A 5 mm cable and a 3 mm vacuum hose pass down through a robot's elbow. The reducer's hollow input shaft spins round them at up to 3,000 rpm. A tube that hangs from the forearm must shield them and turn the rotor of a slip ring below. Depths count from the forearm's underside.

- Forearm: a 16.02 mm socket, 11 mm high; its lowest 2 mm are opened out to 30 mm.
- On the way down: reducer bore 21 mm, then pulley bore 19 mm.
- Rotor: bore 16.3 mm, mouth 62.5 mm deep, floor 70 mm deep. Two opposite dogs, 3.7 mm wide and 4 mm high, stand on the floor.
- The rotor's small bearings must take no thrust, and the slip ring must pull off downward by hand.
- Motion: 340° in all, at 360°/s. The load is the slip ring's friction.
- Clean room; 60 a year.

Lines that touched the spinning shaft would wear through, so they need a smooth, stiff sleeve. Stainless precision tube, 16 mm across with a 1 mm wall, leaves a 14 mm bore for a cable and a hose that take 8 mm side by side. Outside it stays 1.5 mm clear of the pulley and 2.5 mm clear of the reducer.

The top is bonded into the forearm with retaining compound over 9 mm of its length. The lower end is loose on purpose: 0.3 mm of play in the rotor's bore, and 0.5 mm under the end. With a length of 80.5 mm the tube stops short of the rotor's floor, so it cannot press on the bearings.

Two notches, 4 × 4 mm, go over the dogs and turn the rotor. That needs no screw or glue, so the slip ring pulls straight off.

The tube is sawn to length and both notches are milled in one pass across it. Tumbling rounds the ends, which would otherwise cut the cable. Then it is passivated.

The part in build123d (millimetres):

```python
"""Elbow tube."""

from build123d import *

Y = Vector(0, 1, 0)
Z = Vector(0, 0, 1)
HERE = Location()
ORIGIN = Vector(0, 0, 0)
CUT = Mode.SUBTRACT


def point(place, p=ORIGIN):
    return (place * Pos(*p)).position


def heading(place, way):
    return point(place, way) - place.position


def both(half, middle=0):
    return (middle - half, middle + half)


WRIST_SOCKET = 8
CABLE_TUBES = {"shoulder": (22, 1, (-85, 11)), "elbow": (16, 1, (-69.5, 11)), "wrist": (10, 0.8, (-69.5, WRIST_SOCKET - 1))}  # diameter, wall, span
TUBE_NOTCH = (4, 4)


def outline(corners, plane):
    """A sketch through corners (u, v) or (u, v, radius)."""
    with BuildSketch(plane) as sketch:
        Polygon(*[c[:2] for c in corners], align=None)
        for u, v, *radius in corners:
            if radius and radius[0]:
                fillet(sketch.vertices().sort_by_distance((u, v, 0))[0], radius[0])
    return sketch.sketch


def prism(corners, span, axis=Z, mode=Mode.ADD, at=HERE):
    """Extrudes corners over a span of the axis; they are (x, y) along Z, (x, z) along Y and (y, z) along X."""
    plane = Plane.XY if axis == Z else Plane.XZ if axis == Y else Plane.YZ
    sketch = outline(corners, Plane(at * Pos(axis * span[0]) * plane.location))
    extrude(sketch, span[1] - span[0], dir=heading(at, axis), mode=mode)


def rect(us, vs, r=0):
    return [(us[0], vs[0], r), (us[1], vs[0], r), (us[1], vs[1], r), (us[0], vs[1], r)]


def block(xs, ys, zs, mode=Mode.ADD):
    prism(rect(xs, ys), zs, mode=mode)


def turned(corners, mode=Mode.ADD, at=HERE, angle=360):
    """Revolves corners (radius, z) about Z."""
    revolve(outline(corners, Plane(at * Plane.XZ.location)), Axis(at.position, heading(at, Z)), angle, mode=mode)


name = "elbow"

d, wall, span = CABLE_TUBES[name]
with BuildPart() as sleeve:
    turned(rect((d / 2 - wall, d / 2), span))
    block(both(d), both(TUBE_NOTCH[0] / 2), (span[0], span[0] + TUBE_NOTCH[1]), CUT)

result = sleeve.part
```
